This shaft takes the key's torque into a toy's mainspring and hands the spring's 84 N mm to the gear train; a rough hand may apply 0.4 N m. Along its axis from the motor's middle, key side negative, it runs in 0.5 mm plates with inner faces at ±6.7 mm and holes of 3.55 mm (key side) and 2.05 mm, carries a free wheel (5.65 mm bore, -3.25 to -2.65), a click and sleeve (-2.6 to -1.8, 5.25 mm hole with a flat 1.025 mm off centre) that must turn with it, and an 8 mm wide, 0.25 mm thick spring strip from -1.6 that coils on a 5 mm core. The key has a 2.95 mm square socket, enters blind through a wall at -21 and must stop before a moving leg at -8.6, whose window leaves 3.9 mm for the shaft; make 100,000 a year.

Many diameters on one short shaft suit heading: C10C wire, upset and extruded in several blows, the flat trimmed after, then zinc plated and oiled.

The key's square is 2.8 mm. At 0.4 N m it sees 400 / (0.208 × 2.8³) = 88 MPa in shear. It ends at -10 in a round 3.5 mm journal, which stops the key short of the leg and passes the leg's window. The tip tapers to 1.4 mm, so a blind socket finds it.

A 7.2 mm collar backs the wheel. From there the seats step down, 5.6, 5.2 and 5 mm, so each piece slides freely to its own. The end of the 5.2 mm seat is staked to 5.8 mm over the sleeve.

One flat, 1 mm off the axis, keys click and sleeve and also takes the spring's hook, over a nose of 1 mm radius. Shoulders at ±6.55 leave 0.15 mm to each plate.

The part in FreeCAD (millimetres):

```python
"""Winding arbor."""

import FreeCAD as App
import Part
from FreeCAD import Vector

RUN = 0.1  # side play of the free wheel between collar and click
PLATE_X = 6.7
END_PLAY = 0.15
PIVOT_END = 7.6
PIVOT_POINT = 0.4
ARBOR_D, ARBOR_PIVOT_D, ARBOR_END = 3.5, 2, -20
SQUARE, SQUARE_R, KEY_STOP = 2.8, 0.55, -10  # the key's square ends at the round journal, which stops the key clear of the leg
POINT_D, POINT_L = 1.4, 1.5  # the arbor's point finds the key's socket from anywhere in the keyhole
COLLAR_D, COLLAR_X, COLLAR_L = 7.2, -3.3, 1
THRUST_D, WHEEL_SEAT_D, CLICK_SEAT_D, SPRING_SEAT_D = 5, 5.6, 5.2, 5  # the seats step down from the collar, so each piece passes freely to its own
ARBOR_FLAT = 1
WHEEL_T = 0.6
SLEEVE_L = 0.6
STAKE_D, STAKE_H = 5.8, 0.2  # the end of the click's seat is staked over the sleeve
SPRING_BEND_R = 1
CLICK_T = 0.2
THRUST_X = PLATE_X - END_PLAY
WHEEL_X = COLLAR_X + RUN / 2
CLICK_X = WHEEL_X + WHEEL_T + RUN / 2
STAKE_X = CLICK_X + CLICK_T + SLEEVE_L
SPRING_X = STAKE_X + STAKE_H


def turned(profile):
    """The body of revolution about z of a half outline (radius, z) that starts and ends on the axis or closes itself."""
    points = [Vector(r, 0, z) for r, z in profile]
    face = Part.Face(Part.makePolygon(points + [points[0]]))
    return face.revolve(Vector(0, 0, 0), Vector(0, 0, 1), 360)


STAKE_TAIL = STAKE_H * (STAKE_D**2 - SPRING_SEAT_D**2) / (CLICK_SEAT_D**2 - SPRING_SEAT_D**2)  # the lip before it is staked


def arbor_profile(staked, pivot_d=ARBOR_PIVOT_D):
    """The arbor before its square and its flat are formed."""
    r, pivot, back = ARBOR_D / 2, pivot_d / 2, COLLAR_X - COLLAR_L
    lip_end = SPRING_X if staked else STAKE_X + STAKE_TAIL
    seat = [(CLICK_SEAT_D, CLICK_X, STAKE_X), (STAKE_D, STAKE_X, lip_end)] if staked else [(CLICK_SEAT_D, CLICK_X, lip_end)]
    steps = [(THRUST_D, -THRUST_X, back), (COLLAR_D, back, COLLAR_X), (WHEEL_SEAT_D, COLLAR_X, CLICK_X), *seat, (SPRING_SEAT_D, lip_end, THRUST_X - PIVOT_POINT)]
    return [(0, ARBOR_END), (POINT_D / 2, ARBOR_END), (r, ARBOR_END + POINT_L), (r, -THRUST_X), *((d / 2, x) for d, *ends in steps for x in ends),
            (SPRING_SEAT_D / 2 - PIVOT_POINT, THRUST_X), (pivot, THRUST_X), (pivot, PIVOT_END - PIVOT_POINT), (pivot - PIVOT_POINT, PIVOT_END), (0, PIVOT_END)]


def rounded_square(x, y, size, r):
    """A square face with round corners, its low corner at (x, y)."""
    x2, y2 = x + size, y + size
    up = Vector(0, 0, 1)
    return Part.Face(Part.Wire([
        Part.makeLine(Vector(x + r, y, 0), Vector(x2 - r, y, 0)),
        Part.makeCircle(r, Vector(x2 - r, y + r, 0), up, 270, 360),
        Part.makeLine(Vector(x2, y + r, 0), Vector(x2, y2 - r, 0)),
        Part.makeCircle(r, Vector(x2 - r, y2 - r, 0), up, 0, 90),
        Part.makeLine(Vector(x2 - r, y2, 0), Vector(x + r, y2, 0)),
        Part.makeCircle(r, Vector(x + r, y2 - r, 0), up, 90, 180),
        Part.makeLine(Vector(x, y2 - r, 0), Vector(x, y + r, 0)),
        Part.makeCircle(r, Vector(x + r, y + r, 0), up, 180, 270),
    ]))


def arbor_flat():
    """What the flat leaves of the seats. It starts at a round nose, over which the mainspring hooks."""
    return rounded_square(-SPRING_SEAT_D / 2, -ARBOR_FLAT, COLLAR_D, SPRING_BEND_R)


def key_square():
    return rounded_square(-SQUARE / 2, -SQUARE / 2, SQUARE, SQUARE_R)


staked = True
profile = arbor_profile(staked)
sections = [(key_square(), ARBOR_END, KEY_STOP), (arbor_flat(), CLICK_X, THRUST_X)]

shaft = turned(profile)
for section, start, end in sections:
    disc = Part.Face(Part.Wire([Part.makeCircle(COLLAR_D)]))
    waste = disc.cut(section).translated(Vector(0, 0, start))
    shaft = shaft.cut(waste.extrude(Vector(0, 0, end - start))).removeSplitter()

result = shaft
Part.show(result)
```
